Design the body of a one-hand control for driving a field robot. Heights are from its foot. A thumb stick with a 20 mm barrel, 24 mm flange and snap barbs 4.9 mm behind the flange enters the front face at 58 mm, square to the body's axis, and reaches 16 mm in. A separate cap, 40 × 38 mm, closes the top at 80 mm with two 2.9 mm thread-forming screws 30 mm apart. A 5 mm lead leaves through the floor in a relief made for a 10 mm hole in a 3 mm wall. The body drops into a cup, 28.6 × 26.6 mm at the foot and widening at a rate of 12 mm over 80 mm, but only 40 mm high. A slot for the lead, 18 mm wide, runs through the cup's floor and back, from 9 mm ahead of the body's axis. The cup's spring bead, 2 mm in radius and 12 mm long, enters the front face by 1 mm at 35 mm. Rain may get in and must run out. 100 a year.

The cup suggests a tapered grip, and I follow it with 0.3 mm of play: 28 × 26 mm at the foot and 40 × 38 mm at the top. The body is a hollow shell with 3 mm walls, open upward so that the stick can be wired before the cap goes on.

Sintered PA12 suits the barbs and snaps, being tough. At 100 a year it also avoids a mould, and the inside needs no draft.

The front wall slopes, but the stick needs a square seat. A round boss, 25 mm across, gives a flat face and about 4.7 mm of wall for the barbs to close behind. Its hole is 20.3 mm.

A cross groove, 14 mm long and 1.1 mm deep, takes the cup's bead at 35 mm. Two posts at the top hold the cap's screws in 2.3 mm pilot holes, 11 mm deep. The floor has the 10 mm hole for the relief and a 4 mm drain beside it.

The model, in CadQuery:

```python
"""Pendant."""

import cadquery as cq

WALL = 3
PILOT = {2.5: 2, 2.9: 2.3, 3.5: 2.7}  # for thread-forming screws
PENDANT_FOOT = (28, 26)
PENDANT_TOP = (40, 38)
PENDANT_H = 80
CAP_SCREW_X = 15
STICK_Z, STICK_D = 52, 20
DRAIN_D, DRAIN_AT = 4, (7, -6.5)  # rain that passes the pendant's cap runs out over the cup's slot
BEAD_Z = 35
BEAD_R = 2
BEAD_IN = 1
FINGER_W = 14


def pendant_body(inset):
    foot, top = (
        cq.Sketch().rect(w - 2 * inset, d - 2 * inset).vertices().fillet(6 - inset)
        for w, d in (PENDANT_FOOT, PENDANT_TOP)
    )
    return (
        cq.Workplane("XY")
        .placeSketch(
            foot.moved(cq.Location((0, 0, inset))),
            top.moved(cq.Location((0, 0, PENDANT_H))),
        )
        .loft()
    )


STICK_SEAT = cq.Workplane("XZ", origin=(0, PENDANT_TOP[1] / 2, STICK_Z + 6))
BEAD_Y = (PENDANT_FOOT[1] + (PENDANT_TOP[1] - PENDANT_FOOT[1]) * BEAD_Z / PENDANT_H) / 2 + BEAD_R - BEAD_IN
BEAD = cq.Workplane("YZ", origin=(0, BEAD_Y, BEAD_Z))
CAP_SCREWS = cq.Workplane("XY", origin=(0, 0, PENDANT_H)).pushPoints([(-CAP_SCREW_X, 0), (CAP_SCREW_X, 0)])

pendant = (
    pendant_body(0)
    .union(STICK_SEAT.circle(STICK_D / 2 + 2.5).extrude(5))
    .cut(pendant_body(WALL))
    .cut(STICK_SEAT.circle(STICK_D / 2 + 0.15).extrude(8))
    .cut(BEAD.circle(BEAD_R + 0.1).extrude(FINGER_W / 2, both=True))
    .union(CAP_SCREWS.circle(3.8).extrude(-13))
    .cut(CAP_SCREWS.circle(PILOT[2.9] / 2).extrude(-11))
    .cut(cq.Workplane("XY").circle(10 / 2).extrude(WALL))  # strain relief
    .cut(cq.Workplane("XY").pushPoints([DRAIN_AT]).circle(DRAIN_D / 2).extrude(WALL))
)

result = pendant
```
